Design the shaft that takes a motor's torque through the wall of a duct robot to a wheel and a belt pulley.

Datum: the pulley's inner face; positions run outward.

- At −1.6 mm: face of an 18 mm coupling disc, with a slot 3.5 mm wide and 2.3 mm deep across it. The disc slides along the slot.
- 0 to 14 mm: pulley, 6 mm bore, M3 set screw at 2.5 mm. Its belt is centred at 9.5 mm, on a pitch circle of 19.1 mm.
- 14 to 36 mm: bearings and spacers, 6 mm bore. Bearing centres at 20.5 and 29.5 mm.
- From 36 mm: wheel hub, 6 mm bore, with a cross slot 2.1 mm wide from 36 to 39 mm. The hub's outer face is at 47 mm.
- The whole stack must be clamped endways from outside.
- Torque up to 1.2 N m; wheel load up to 60 N at 37.5 mm.
- Wash-down at the outer end; 120 a year.

The outer end gets wet, so the shaft is stainless steel 303, turned against a centre because it is slim. A head 18 mm across and 1.5 mm thick stops the pulley. On it stands a tongue 3.44 mm wide and 2.2 mm high, which slides in the disc's slot with 0.06 mm of play.

The shaft ends at 46.3 mm, 0.7 mm short of the hub's face. An M3 screw in its end, with a 9 mm washer, can therefore clamp the whole stack against the head. Without the washer the screw's head, under 6 mm across, would slip into the hub's bore.

A 2 mm cross hole at 37.3 mm takes a pin that drives the hub through its slot. This is the weakest section in torsion: 1200 N mm / 29 mm³ = 41 MPa. The wheel bends the shaft most at the outer bearing, with 60 N × 8 mm / 21 mm³ = 23 MPa. The belt bends it more, at the inner bearing: with the whole torque on it, it pulls 1200 N mm / 9.55 mm = 126 N, and 126 N × 11 mm / 21 mm³ = 66 MPa, before the slack run's small pull. All three are low for 303.

A flat 0.5 mm deep, from 0.5 to 4.5 mm, seats the pulley's set screw and keeps its burr off the bore.

The part in build123d (millimetres):

```python
"""Drive axle. Its tongue stands upright when the motor is lowered on to it."""

from build123d import *

Y = Vector(0, 1, 0)
Z = Vector(0, 0, 1)
BASED = (Align.CENTER, Align.CENTER, Align.MIN)
PITCH = {2.5: 0.45, 3: 0.5, 4: 0.7, 5: 0.8}  # ISO coarse
LEAD = 0.4  # lead-in chamfer
RUN = 0.06
FLAT = 0.5  # depth of a flat for a set screw
AXLE_D = 6
AXLE_END = 84.3
HEAD_L = 1.5
PULLEY_X = 38
PULLEY_L = 14
PULLEY_HUB_L = 5
SPACER_L = 4
AXLE_BEARING = (6, 13, 5, 8.2)  # 686: bore, outside, width, inner ring
SPACER_X = [PULLEY_X + PULLEY_L + k * (SPACER_L + AXLE_BEARING[2]) for k in range(3)]
HUB_X = SPACER_X[2] + SPACER_L
DRIVE_PIN_D = 2
DRIVE_PIN_X = HUB_X + 1.3
AXLE_TAP, AXLE_FLAT_Z, AXLE_FLAT_L = 5.7, PULLEY_HUB_L / 2, 4
OLDHAM_D = 18
DOG_W = 3.5
DOG_H = 2.2


def at(origin, z_dir=Z, x_dir=None):
    """A place whose z axis looks along z_dir."""
    return Location(Plane(origin=origin, x_dir=x_dir, z_dir=z_dir))


def holes(places, way, d, depth, lead=0.0):
    """Plain holes that enter at places and run along way, with a 90 degree lead-in."""
    with Locations(*[at(p, way) for p in places]):
        Cylinder(d / 2, depth, align=BASED, mode=Mode.SUBTRACT)
        if lead:
            Cone(d / 2 + lead, d / 2 - 0.1, lead + 0.1, align=BASED, mode=Mode.SUBTRACT)


def tapped(places, way, size, depth, pitch=None):
    """Blind threads, with the drill's run-out under the tap."""
    pitch = pitch or PITCH[size]
    holes(places, way, size, depth)
    holes(places, way, size - pitch, depth + 1.5 * pitch)


def turned(*profile):
    """Revolves a half section, given as (diameter, z) corners, about z."""
    with BuildSketch(Plane.XZ) as half:
        with BuildLine():
            Polyline(*[(d / 2, z) for d, z in profile], close=True)
        make_face()
    revolve(half.sketch, Axis.Z)


def block(x, y, z, mode=Mode.ADD):
    """A box between two x, two y and two z."""
    with Locations((sum(x) / 2, sum(y) / 2, sum(z) / 2)):
        Box(abs(x[1] - x[0]), abs(y[1] - y[0]), abs(z[1] - z[0]), mode=mode)


def axle(head_d):
    """The pulley stops on the head at z = 0; the flat looks along y."""
    length = AXLE_END - PULLEY_X
    with BuildPart() as shaft:
        turned((0, -HEAD_L), (head_d, -HEAD_L), (head_d, 0), (AXLE_D, 0), (AXLE_D, length - LEAD), (AXLE_D - 2 * LEAD, length), (0, length))
        tapped([(0, 0, length)], -Z, 3, AXLE_TAP)
        block((-AXLE_D, AXLE_D), (AXLE_D / 2 - FLAT, AXLE_D), (AXLE_FLAT_Z - AXLE_FLAT_L / 2, AXLE_FLAT_Z + AXLE_FLAT_L / 2), Mode.SUBTRACT)
        holes([(0, AXLE_D, DRIVE_PIN_X - PULLEY_X)], -Y, DRIVE_PIN_D, 2 * AXLE_D)
    return shaft.part


def dog(z, angle):
    """The tongue of an Oldham coupling's hub, from z up."""
    with BuildSketch(Plane.XY.offset(z)) as plan:
        Circle(OLDHAM_D / 2)
        Rectangle(2 * OLDHAM_D, DOG_W - RUN, rotation=angle, mode=Mode.INTERSECT)
    extrude(plan.sketch, DOG_H)


with BuildPart() as shaft:
    add(axle(OLDHAM_D))
    dog(-HEAD_L - DOG_H, 90)

result = shaft.part
```
